- Job: keep dust and splashes out of the gap where a robot joint's output turns against its housing.
- Datum: the joint's axis and the output's end face.
- Output side: a flat face, which turns. It is a flange from Ø142 to Ø190 and, round it, the end of a socket up to Ø202 that comes off for service.
- Housing side: a fixed ring face from Ø196 to Ø206, 2.5 mm away.
- Inside the gap, a fixed gear case of Ø170 comes within 1 mm of the output's face.
- Outside, a band with a bore of 202 turns with the output and overhangs the gap by 2 mm.
- Motion: up to 120°/s, both ways, with frequent stops.
- Environment: dairy hall, IP54. The gear has its own oil seals.
- Number: 1,000 a year.

The gap is wide, slow and free of pressure: at Ø202 the rubbing speed is only 0.21 m/s. A flat felt ring keeps dust out of it without a machined groove. It is 4 mm thick and squeezed to 2.5, so it still touches if the gap varies a little.

Splashes are another matter: dry felt soaks up water and passes it inward. So the free outer 6 mm is worked full of water-resistant, food-grade grease, which leaves the water no pores to creep through. This is done once the glue has set, since glue doesn't hold on greasy felt, and before the joint is closed, while both faces are in reach. What the squeeze presses out is wiped off before the band is slid over. The grease can be topped up whenever the socket is off.

The outside is Ø202, which tucks it under the band. The bore is Ø182, 6 mm clear of the gear case all round. Of the 10 mm width only the outer 3 rub on the housing's face. The inner 4 are glued to the turning flange, so the socket can still come off.

Felt sheet is cut on a steel-rule die. The ring has no other features, so one stroke finishes its shape.

CAD program (build123d, mm):

```python
"""Large dust seal."""

from collections import namedtuple
from math import radians, tan
from build123d import *

PITCH = {2: 0.4, 2.5: 0.45, 3: 0.5, 4: 0.7, 5: 0.8, 6: 1, 8: 1.25, 12: 1.75, 16: 2, 20: 1.5}
CLEARANCE = {2.5: 2.9, 3: 3.4, 4: 4.5, 5: 5.5, 6: 6.6, 8: 9, 12: 13.5}
SUNK_HEAD = 2.24  # ISO 10642: head over thread diameter
SUNK_BELOW = 0.3  # a countersunk head lies this far under the face
DRILL_POINT = 140
SEAL_GAP = 2.5  # between a housing and the next link
FELT = 4
BAND_T = 2
PILOT = 2.5  # the reducer's output stands this deep in the output flange
HUB_PILOT = 3  # the reducer's input stands this deep in the rotor shaft
MAGNET_OVER = 2
CASE_SPIGOT = 2
PLATE_T = 4
TRACK_B = 4
RING_HUB_B = 5
RING_B = TRACK_B + RING_HUB_B
STANDOFF = 20
CAP_GASKET_FITTED = 1.5
GearSet = namedtuple("GearSet", "size ratio rated average peak od width pitch_d length hub boss bore")
Reducer = namedtuple("Reducer", "od flange pcd n m depth out_z stub bore out_d out_pcd out_n out_m in_d in_pcd in_m grams")
Motor = namedtuple("Motor", "od stack tall gap_d bore rim slots poles torque peak rpm grams")
Brake = namedtuple("Brake", "od length pcd m screw torque grams")
Bearing = namedtuple("Bearing", "bore od width grams")
Board = namedtuple("Board", "name r stretch hole mount sockets risers plug_h pitch wire pegs", defaults=[()])


class Module:
    """The sizes of one joint module, and the heights along its axis that follow from them."""

    def __init__(self, **sizes):
        self.__dict__.update(sizes)
        gear, motor = self.gear, self.motor
        self.neck_r = self.r - BAND_T
        self.socket_r = self.neck_r - self.neck_wall
        self.room_r = self.r - self.wall
        self.branch = self.shoulder + self.neck
        self.mouth = self.face + SEAL_GAP
        self.offset = self.mouth + self.branch
        self.z_gear = self.mouth + PILOT - gear.out_z
        self.z_seat = self.z_gear - self.case_flange
        self.z_input = self.z_gear - gear.depth - gear.stub
        self.cup_face = self.cup.length - gear.depth  # these three from the reducer's flange
        self.spline_rear = self.cup.hub - gear.depth
        self.spline_front = self.spline_rear + self.cup.width
        self.z_rotor = self.z_input - HUB_PILOT
        self.z_stack = self.z_rotor - MAGNET_OVER - motor.stack
        self.z_bearing = self.z_stack - motor.tall - 3
        self.z_case = self.z_bearing - CASE_SPIGOT
        self.z_brake = self.z_case - self.rear_flange
        self.z_plate = self.z_brake - self.brake.length
        self.z_deck = self.z_plate - PLATE_T
        self.z_motor_ring = self.z_plate - 1
        self.z_shaft_end = self.z_motor_ring - RING_B
        self.z_output_ring = self.z_shaft_end - 1.5
        self.z_board = self.z_deck - STANDOFF
        self.case_bore = motor.od - 2 * motor.rim + 2
        self.case_pcd = (self.case_d + self.case_bore) / 2
        self.tube_top = self.mouth + PILOT + self.web
        self.motor_ring_bore, self.output_ring_bore = self.bearing.bore - 2, self.tube_bearing.bore - 1
        self.cap_l = self.rear - self.seam - CAP_GASKET_FITTED


LARGE_BOARD = Board("Large", 62, 22, 38, 57, {"inner": (-1, -50), "outer": (30, 2), "inner signal": (6, -27), "outer signal": (31, -15), "wrist": (14, -36),
                                              "motor": (-74, 0), "brake": (-72, -22), "encoder": (22, 47)},
                    {"motor": [[(-80, 37), (-73, 42)], [(-93, 20), (-92, -15)], [(-80, -37), (-73, -42)]], "brake": (-52, -58)}, 23, 5.7, 4,
                    pegs=[p for side in (1, -1) for p in ((-1 + side * 8, -53.2), (33.2, 2 + side * 8), (-77.2, side * 10.9))])
CUP_50 = GearSet(50, 120, 688, 1057, 1404, 170, 22, 127, 64, 7, 80, 40)
LARGE = Module(
    name="Large", r=103, bulge=26, face=104, step=78, seam=106, rear=146, shoulder=106, neck=22, edge=11,
    wall=5, neck_wall=6, ledge=2.5, ring=15, register=175, rim=20, web=10, coupling=(12, 6, 16), cap_m=4, cap_inset=9, speed=120, peak=1400,
    cup=CUP_50, gear=Reducer(195, 16, 184, 24, 6, 62, 32, 6, 52, 142, 122, 16, 8, 70, 61, 4, (6900, 3500, 1400)),
    gear_screw=35, output_screw=20, case_flange=5, case_d=156, rear_flange=10, rear_screws=(6, 4, 20),
    motor=Motor(142, 32, 7, 110, 95, 3, 24, 28, 11, 17, 2400, (1050, 760, 620)), collar=101, hub=20, hub_screw=25,
    bearing=Bearing(50, 65, 7, 51), tube_bearing=Bearing(35, 44, 5, 15), shaft_bore=42, tube=(38, 31), press=0.07, ring_d=62, heat_block=True,
    brake=Brake(110, 28, 98, 4, 40, 14, (1300, 110, 30)), board=LARGE_BOARD, riser=88, lead=8.5)
G_QUARTER, G_EIGHTH = (13.16, 1.337, 11.8), (9.73, 0.907, 8.8)  # G1/4 and G1/8: major diameter, pitch, tap drill
DOWN = (Align.CENTER, Align.CENTER, Align.MAX)


def tap_drill(holes):
    pipe = {major: size for major, _, size in (G_QUARTER, G_EIGHTH)}
    return pipe.get(holes.d) or round(holes.d - (holes.pitch or PITCH[holes.d]) + 0.001, 1 if holes.d > 3 else 2)


def drilled_depth(holes):
    return holes.depth + 3 * (holes.pitch or PITCH[holes.d]) if holes.kind == "tapped" else holes.depth


def sink_d(m):
    return SUNK_HEAD * m + 2 * SUNK_BELOW


def drill(*patterns):
    over = 0.2
    for holes in patterns:
        with Locations(*[p * Pos(0, 0, over) for p in holes.places]):
            d = CLEARANCE[holes.d] if holes.kind == "sunk" else holes.d
            Cylinder(d / 2, holes.depth + over, align=DOWN, mode=Mode.SUBTRACT)
            if holes.kind == "tapped":
                Cylinder(tap_drill(holes) / 2, drilled_depth(holes) + over, align=DOWN, mode=Mode.SUBTRACT)
            if holes.kind == "blind":
                with Locations((0, 0, -holes.depth - over)):
                    Cone(0, d / 2, d / 2 / tan(radians(DRILL_POINT / 2)), align=DOWN, mode=Mode.SUBTRACT)
            if holes.kind == "sunk":
                Cone(d / 2, sink_d(holes.d) / 2 + over, (sink_d(holes.d) - d) / 2 + over, align=DOWN, mode=Mode.SUBTRACT)


def chamfered(profile):
    """The corners of a turned section. A third number on a point is its chamfer."""
    points = []
    for before, corner, after in zip(profile[-1:] + profile[:-1], profile, profile[1:] + profile[:1]):
        here = Vector(*corner[:2])
        if len(corner) == 2:
            points.append(corner)
        else:
            points += [tuple(here + (Vector(*other[:2]) - here).normalized() * corner[2])[:2] for other in (before, after)]
    return points


def section(profile):
    """Half section of a round piece, from (radius, height) points."""
    with BuildSketch(Plane.XZ) as sketch:
        Polygon(*chamfered(profile), align=None)
    return sketch.sketch


def turned(profile, *patterns):
    with BuildPart() as piece:
        revolve(section(profile), axis=Axis.Z)
        drill(*patterns)
    return piece.part


def sleeve(od, bore, low, high, edge=0):
    ends = [(bore / 2, low), (od / 2, low), (od / 2, high), (bore / 2, high)]
    return [(*p, edge) for p in ends] if edge else ends


j = LARGE

# Glued to the flange inside 2 * j.socket_r; outside it, filled with grease once the glue has set
result = turned(sleeve(2 * j.neck_r, 2 * j.socket_r - 8, 0, FELT))
```
